A crane bridge drives itself along a gear rack that lies against the underside of a 30 mm square rail. The rack is 10 mm wide, and its inner side face is 2 mm outside the rail's centre line. It has M3 threads from side to side, 4 mm below the rail, at its middle and 520 mm either way. This part holds the rack to the rail at one of those places. The pinion's end face runs 1.5 mm outside the rack's inner face. The drive pushes the rack lengthwise with up to 90 N, and the rack weighs 0.7 kg. With two rails, six are needed a year; the hall is dry.

Screwing from the side keeps the rack's back flat on the rail and its teeth free. The lug is therefore a small upright plate, 24 x 8.5 x 3 mm, welded to the rail by its upper edge and lying against the rack's inner face. There the pinion passes it with 1.5 mm to spare.

It is laser-cut from S235, with a 3.4 mm hole 4 mm below the rail for an M3 screw. Beneath the hole 2.8 mm of steel remain. The 5.5 mm screw head comes within 1.25 mm of the rail, so the weld stays off the middle and sits towards the lug's ends.

Even if one lug takes the full 90 N, it acts in the plate's own plane, 4 mm from a 24 mm edge. Strength doesn't set the size; the screw and the weld do.

The part in CadQuery (millimetres):

```python
"""Rack lug. Welded under a crane rail by its edge at y = 0; the rack is screwed to its side, clear of the teeth."""

import cadquery as cq

CLEAR = {3: 3.4, 4: 4.5, 5: 5.5, 6: 6.6, 8: 9, 10: 11}
RACK_SCREW_DROP = 4
RACK_LUG = (24, 8.5, 3)

width, height, thickness = RACK_LUG

result = (
    cq.Workplane("XY")
    .box(width, height, thickness, centered=(True, False, False))
    .edges("|Z")
    .fillet(1)
    .faces(">Z")
    .workplane(origin=(0, 0, thickness))
    .pushPoints([(0, RACK_SCREW_DROP)])
    .hole(CLEAR[3])
)
```
